Joins a servo motor to a greased reducer in a robot's elbow.
- Datum: the reducer's rear face. The motor's face must stand 18 mm from it.
- Reducer: Ø152.2 bore, four M8 threads on Ø166, 16 mm deep. Its turning part begins 2 mm below the face.
- Motor: 130 mm square, 10.9 kg, pilot Ø109.96 × 4 mm. Its four Ø9 holes lie on Ø145, at 45° to the reducer's threads. A Ø36 shaft end reaches 16 mm past its face.
- The joined drive is pushed through a Ø182.1 bore.
- Motor torque: 24 Nm peak.
- Grease must not leak out.
- Yearly: 1,500.

Two pilots on one axis are what this piece is for, so it is turned from bar. On the reducer's side a spigot of Ø152.15 centres it with 0.05 mm of play. The spigot is 1.5 mm high and stays 0.5 mm off the turning part. On the motor's side is a Ø110 bore, with a recess 1.15 mm deep at its mouth for a 1.5 mm O-ring.

Outside it is Ø180, which passes the Ø182.1 bore. Four Ø9 holes on Ø166 take screws whose heads lie beside the motor's flat sides, so they stay in reach. The motor's M8 threads are 13 mm deep and blind, which keeps the grease in. The spigot has play and no O-ring, so the joint with the reducer's rear face must be closed with flange sealant at assembly. The Ø60 centre hole clears the shaft end by 12 mm.

The load is light: 24 Nm is 83 N on each motor screw. Aluminium is enough, and saves weight out at the elbow.

The model, in build123d:

```python
"""Motor flange."""

import math
from collections import namedtuple
from build123d import *

Z = Vector(0, 0, 1)
O = (0, 0, 0)
ACROSS = {"X": Plane.YZ, "Y": Plane.ZX, "Z": Plane.XY}  # outlines across X are (y, z), across Y (z, x), across Z (x, y)
COARSE = {3: 0.5, 4: 0.7, 5: 0.8, 6: 1, 8: 1.25, 10: 1.5, 12: 1.75, 16: 2}
DRILL_POINT = 118
RECESS_WIDER = 4
RECESS_DEPTH = 1.15
CUT = Mode.SUBTRACT
Holes = namedtuple("Holes", "kind mouths way d depth pitch", defaults=[None])  # kind: plain, flat, reamed, tapped, through-tapped, blind
Motor = namedtuple("Motor", "square length flange pilot circle screw shaft reach bore")
Reducer = namedtuple("Reducer", "flange_d body_d output_d input_d back flange front face circle screw out_circle out_screw pilot")


def bolt_circle(axis, at, d, count, first=0):
    plane = ACROSS[axis]
    turns = [math.radians(first + 360 * k / count) for k in range(count)]
    return [Vector(at) + (plane.x_dir * math.cos(t) + plane.y_dir * math.sin(t)) * (d / 2) for t in turns]


def oblong(u0, u1, v0, v1, r=0):
    return [(u0, v0, r), (u1, v0, r), (u1, v1, r), (u0, v1, r)]


def steps(start, *lengths):
    """(radius, height) corners from a start height and (diameter, end height) pairs."""
    heights = [start, *(h for _, h in lengths)]
    return [(d / 2, h) for k, (d, _) in enumerate(lengths) for h in heights[k:k + 2]]


def half_section(outside, inside=None, lead_in=0.5):
    """The half section of a turned piece, with a lead-in chamfer on every square outer corner."""
    points = outside + (inside or [(0, outside[0][1]), (0, outside[-1][1])])[::-1]
    out = []
    for a, b, c in zip(points[-1:] + points[:-1], points, points[1:] + points[:1]):
        u, v = Vector(b) - Vector(a), Vector(c) - Vector(b)
        if b[0] and u.normalized().cross(v.normalized()).Z > 0.99 and min(u.length, v.length) > 1.5 * lead_in:
            out += [(round(p.X, 4), round(p.Y, 4)) for p in (Vector(b) - u.normalized() * lead_in, Vector(b) + v.normalized() * lead_in)]
        else:
            out.append(b)
    return out


MOTORS = {"Waist": Motor(130, 232, 14, 110, 145, 8, 35, 38, 22), "Shoulder": Motor(180, 248, 20, 114.3, 200, 12, 42, 34, 28),
          "Elbow": Motor(130, 205, 14, 110, 145, 8, 30, 16, 20), "Wrist": Motor(80, 175, 10, 70, 90, 5, 19, 16, 11)}
REDUCERS = {"Waist": Reducer(304, 250, 210, 110, -80, 22, 48, 55, 278, 12, 176, 12, 146),
            "Shoulder": Reducer(300, 250, 210, 44, -50, 24, 36, 42, 274, 12, 160, 16, 100),
            "Elbow": Reducer(221, 182, 152, 32, -50, 18, 28, 34, 202, 10, 110, 12, 70)}
R1, R2, R3 = REDUCERS.values()
MOTOR_FLANGE_T, MOTOR_FLANGE_CIRCLE = 18, 166
MOTOR_FLANGE = half_section(steps(-1.5, (R3.output_d + 0.15, 0), (180, MOTOR_FLANGE_T)),
                            steps(-1.5, (60, 12), (MOTORS["Elbow"].pilot, MOTOR_FLANGE_T - RECESS_DEPTH), (MOTORS["Elbow"].pilot + RECESS_WIDER, MOTOR_FLANGE_T)))
MOTOR_FLANGE_HOLES = {"case": Holes("plain", bolt_circle("Z", (0, 0, MOTOR_FLANGE_T), MOTOR_FLANGE_CIRCLE, 4), -Z, 9, MOTOR_FLANGE_T),
                      "motor": Holes("tapped", bolt_circle("Z", (0, 0, MOTOR_FLANGE_T), MOTORS["Elbow"].circle, 4, 45), -Z, 8, 13)}


def outline(points, plane=Plane.XY):
    """A sketch through (u, v) corners; a third number rounds the corner."""
    runs = []
    for a, b, c in zip(points[-1:] + points[:-1], points, points[1:] + points[:1]):
        corner = Vector(b[:2])
        if len(b) > 2 and b[2]:
            u, v = (Vector(a[:2]) - corner).normalized(), (Vector(c[:2]) - corner).normalized()
            half = math.acos(u.dot(v)) / 2
            back = b[2] / math.tan(half)
            runs.append([corner + u * back, corner + (u + v).normalized() * (b[2] / math.sin(half) - b[2]), corner + v * back])
        else:
            runs.append([corner])
    edges = []
    for run, following in zip(runs, runs[1:] + runs[:1]):
        if len(run) > 1:
            edges.append(Edge.make_three_point_arc(*run))
        edges.append(Edge.make_line(run[-1], following[0]))
    return plane * Face(Wire(edges))


def across(axis, at=O, height=0):
    return Plane(Vector(at), ACROSS[axis].x_dir, ACROSS[axis].z_dir).offset(height)


def turn(profile, axis="Z", at=O, mode=Mode.ADD):
    """Revolves (radius, height) corners about an axis."""
    plane = across(axis, at)
    revolve(outline(profile, Plane(plane.origin, plane.x_dir, -plane.y_dir)), Axis(plane.origin, plane.z_dir), mode=mode)


def pitch_of(holes):
    return holes.pitch or COARSE[holes.d]


def drill_of(holes):
    """Diameter and full depth of the drill that goes before a tap or reamer."""
    if holes.kind == "reamed":
        return holes.d - (0.2 if holes.d <= 13 else 0.5), holes.depth + 1
    if holes.kind == "tapped":
        return round(holes.d - pitch_of(holes) + 0.01, 1), holes.depth + 2 * pitch_of(holes)
    if holes.kind == "through-tapped":
        return round(holes.d - pitch_of(holes) + 0.01, 1), holes.depth
    return holes.d, holes.depth


def drill(*patterns):
    """Cuts hole patterns; threads are drawn at their major diameter."""
    for holes in patterns:
        profile = [(0, -0.5), (holes.d / 2, -0.5), (holes.d / 2, holes.depth), (0, holes.depth)]
        if holes.kind in ("tapped", "reamed"):
            d, depth = drill_of(holes)
            profile[-1:] = [(d / 2, holes.depth), (d / 2, depth), (0, depth + d / 2 / math.tan(math.radians(DRILL_POINT / 2)))]
        if holes.kind == "blind":
            profile[-1] = (0, holes.depth + holes.d / 2 / math.tan(math.radians(DRILL_POINT / 2)))
        tool = Solid.revolve(outline(profile, Plane.XZ), 360, Axis.Z)
        add([Plane(Vector(p), z_dir=holes.way) * tool for p in holes.mouths], mode=CUT)


def key_seat(key, shaft_d, middle, axis="Z", mode=CUT):
    plane = across(axis, height=middle)
    with BuildSketch(Plane(plane.origin + plane.x_dir * (shaft_d / 2 - key.sunk), plane.z_dir, plane.x_dir)) as slot:
        SlotOverall(key.length, key.width)
    extrude(slot.sketch, key.height, mode=mode)


profile = MOTOR_FLANGE
holes = MOTOR_FLANGE_HOLES
groove = None
keys = ()

with BuildPart() as piece:
    turn(profile)
    if groove:
        turn(oblong(groove[0] / 2, groove[0] / 2 + 3, groove[1], groove[1] + groove[2]), mode=CUT)
    for key in keys:
        key_seat(*key)
    drill(*(holes or {}).values())

result = piece.part
```
